The front caster of a powered cart needs a swivel stem, ten a year. Heights are from the underside of the axle block at the stem, where it is 22 mm high with a 12 mm bore and an M4 cross screw at 11; toward the axle the block reaches down to 17 mm below this datum. Two PTFE-lined bushes of 14 mm bore hold the stem, at 130 to 142 and 167 to 179; the lower one's flange takes the cart's weight at 130. A 15.6 mm cap, held by an M5 screw, retains the stem from above. A hood stands 12 mm behind the stem's axis between heights 22 and 63. In a kerb knock the wheel axle, 5 mm below the datum, is pushed backward with 650 N. The stem swivels freely through 360°, in dry, dusty surroundings.

Bending decides this part. At the lower bush's middle the moment is 650 N × 141 mm = 92 N m, and a solid 13.96 mm journal sees 343 MPa. That calls for quenched and tempered 42CrMo4. The stem is turned from bar, cross-drilled, and chrome plated to run in the bushes.

A 20 mm collar, 2 mm thick, carries the lower bush's flange. The journal ends at 179.2, so the cap clamps on the stem and leaves 0.2 mm of end float over the bushes.

Below, an 11.96 mm spigot enters the axle block, with a 4.1 mm hole for the cross screw. Above the block the stem grows to 17 mm up to height 72, which gives a shoulder to stand on and clears the hood by 3.5 mm.

An 8 mm bore from below saves about 36 g. It is 92 mm deep and ends well below the bushes, so the most heavily bent section stays solid.

The part in CadQuery (millimetres):

```python
"""Front stem."""

from math import radians, tan
import cadquery as cq

PITCH = {2: 0.4, 3: 0.5, 4: 0.7, 5: 0.8, 6: 1}
RUN_OUT = 3  # pitches drilled past a blind thread
DRILL_POINT = 118
RAIL = 15
RAIL_TOP = 214
RAIL_FOOT = RAIL_TOP - RAIL
PIN_HOLE = 4.1
WEB_FOOT = 221
BLOCK = 26
STEM_D, SLEEVE_D, SLEEVE_TOP, STEM_TAP = 14, 17, 162, 10
SPIGOT_D = 12
STEM_BORE = 8
STEM_BORE_DEEP = 92
STEM_COLLAR = (20, 2)
STEM_BUSH = 12
STEM_FLANGE = (22, 1)
STEM_SPACER = 25
STEM_FLOAT = 0.2
SLIP = 0.04
KNUCKLE_Z = 90
KNUCKLE_HIGH = 22
SPIGOT_CHAMFER, TOP_CHAMFER = 0.5, 1


def turned(*corners):
    """A turned piece, from the (diameter, z) corners of half its section."""
    points = [(d / 2, z) for d, z in corners]
    return cq.Workplane("XZ").polyline(points).close().revolve(360, (0, 0, 0), (0, 1, 0))


def point_length(d):
    return d / 2 / tan(radians(DRILL_POINT / 2))


def blind_hole(d, depth, thread=None):
    """The cutter for a hole drilled down from the origin; with thread, d is tapped to depth."""
    core, deep = (d - PITCH[d], depth + RUN_OUT * PITCH[d]) if thread else (d, depth)
    steps = [(d, -depth), (core, -depth)] if thread else []
    return turned((0, 0), (d, 0), *steps, (core, -deep), (0, -deep - point_length(core)))


STEM_SEAT = [foot - STEM_FLANGE[1] for foot in (WEB_FOOT, RAIL_FOOT - BLOCK)]  # underside of the lower bush: front, rear
STEM_STACK = 2 * STEM_BUSH + STEM_SPACER + STEM_FLOAT
end = 0

seat, sleeve, journal, (collar_d, collar) = STEM_SEAT[end] - KNUCKLE_Z, SLEEVE_TOP - KNUCKLE_Z, STEM_D - SLIP, STEM_COLLAR
top, spigot = seat + STEM_STACK, SPIGOT_D - SLIP

pin_hole = (
    cq.Workplane("XZ", origin=(0, 0, KNUCKLE_HIGH / 2))
    .circle(PIN_HOLE / 2)
    .extrude(SPIGOT_D, both=True)
)

result = (
    turned(
        (0, 0),
        (spigot - 2 * SPIGOT_CHAMFER, 0),
        (spigot, SPIGOT_CHAMFER),
        (spigot, KNUCKLE_HIGH),
        (SLEEVE_D, KNUCKLE_HIGH),
        (SLEEVE_D, sleeve),
        (STEM_D, sleeve),
        (STEM_D, seat - collar),
        (collar_d, seat - collar),
        (collar_d, seat),
        (journal, seat),
        (journal, top - TOP_CHAMFER),
        (journal - 2 * TOP_CHAMFER, top),
        (0, top),
    )
    .cut(blind_hole(5, STEM_TAP, thread=True).translate((0, 0, top)))
    .cut(blind_hole(STEM_BORE, STEM_BORE_DEEP).rotate((0, 0, 0), (1, 0, 0), 180))
    .cut(pin_hole)
)
```
